Design the stiffener that carries an oven's door behind the cabinet's 1 mm front sheet. Sideways sizes are from its centre line, heights from the cabinet's underside.

- Two hinge brackets are screwed on from the front with M6 screws, 15 either side of centre, at heights 24.9 and 640.5. The back is out of reach once the oven is built.
- The hinge axis stands 51 in front of the sheet and 18 to the right of centre. The middles of the hinge bushes lie 21 below the lower screws and 21 above the upper ones.
- Worst case, with a person leaning on the open door: 360 N down at the lower hinge, and 290 N sideways at each hinge, outward at the top and inward at the bottom.
- The cabinet is 665 high outside, its sheets 1 thick with outer bend radii of 3. The front's lower flange lies on the floor sheet, so its bend ends 4 above the underside.
- A water tube passes 34 to the left; the side's flange lies 34 to the right.
- Dry, indoors. Yearly number: 300.

The door's weight hangs 51 mm in front of the sheet, and the sideways force acts 21 mm below the screws, so the lower hinge twists its mounting by 360 N × 51 mm + 290 N × 21 mm = 24 N·m. A flat strip, 60 × 1.5, would see about 1,100 MPa. The same sheet bent to a channel with 20 mm legs sees 78 MPa through the screw holes. That decides the shape: DC01, 1.5 mm, cut and bent twice.

The channel is 60 wide, which leaves 4 mm to the water tube and to the side's flange. Its back lies flat on the front sheet, where it is spot-welded, and its legs point into the cabinet. The hinge axis lies 18 mm off centre, so the sideways force also twists the channel by 290 N × 18 mm = 5.2 N·m, and an open channel alone is weak in that. The front sheet holds it: it is folded back along the side just beyond the channel, and about 150 N there, 34 mm from centre, balance the twist.

It is 658 long and runs nearly from floor to roof, stopping short of the bends' radii. So both hinges pull on one member. Four 8.7 holes take M6 clinch nuts on the inner face, because no spanner gets behind them later.

CAD program (OpenSCAD, mm):

```openscad
// Hinge post, drawn in its place in the oven: x runs right from the cabinet's left side,
// y back from its front face, z up from the bench. The post's centre line is at x = 824,
// and the cabinet's underside at z = 30.

$fn = 96;

CLINCH_SHANK = 8.7;  // M6
HEIGHT = 665;
FOOT_H = 30;
SHEET = 1;
BEND_R = 2;
EDGE = BEND_R + SHEET;
FLOOR = FOOT_H;
ROOF = FOOT_H + HEIGHT;
MID_Z = FLOOR + HEIGHT / 2;
DOOR_H = 648;
HINGE_T = 4;
HINGE_MID = 824;
HINGE_PITCH = 30;
HINGE_DROP = 24;
BUSH_FLANGE = 2;
THRUST = 1.6;
END_PLAY = 0.4;
HINGE_ZS = [
    MID_Z - DOOR_H / 2 - BUSH_FLANGE - THRUST - HINGE_T,
    MID_Z + DOOR_H / 2 + BUSH_FLANGE + THRUST + END_PLAY + HINGE_T
];
HINGE_ROWS = [HINGE_ZS[0] + HINGE_DROP, HINGE_ZS[1] - HINGE_DROP];
HINGE_SCREWS = [for (z = HINGE_ROWS, s = [-1, 1]) [HINGE_MID + s * HINGE_PITCH / 2, z]];
// the channel behind the hinges
POST_W = 60;
POST_DEEP = 20;
POST_T = 1.5;
eps = 0.01;

// A rectangle standing on y = 0, its two lower corners rounded.
module trough(w, h, r) {
    hull() {
        for (s = [-1, 1])
            translate([s * (w / 2 - r), r]) circle(r);
        translate([-w / 2, r]) square([w, h - r]);
    }
}

// A U on its back, w over its legs.
module channel(w, h, t) {
    difference() {
        trough(w, h, 2 * t);
        translate([0, t]) trough(w - 2 * t, h - t + eps, t);
    }
}

difference() {
    translate([HINGE_MID, SHEET, FLOOR + SHEET + EDGE])
        linear_extrude(ROOF - EDGE - (FLOOR + SHEET + EDGE))
            channel(POST_W, POST_DEEP, POST_T);

    for (p = HINGE_SCREWS)
        translate([p[0], SHEET - eps, p[1]])
            rotate([-90, 0, 0])
                cylinder(d = CLINCH_SHANK, h = POST_T + 2 * eps);
}
```
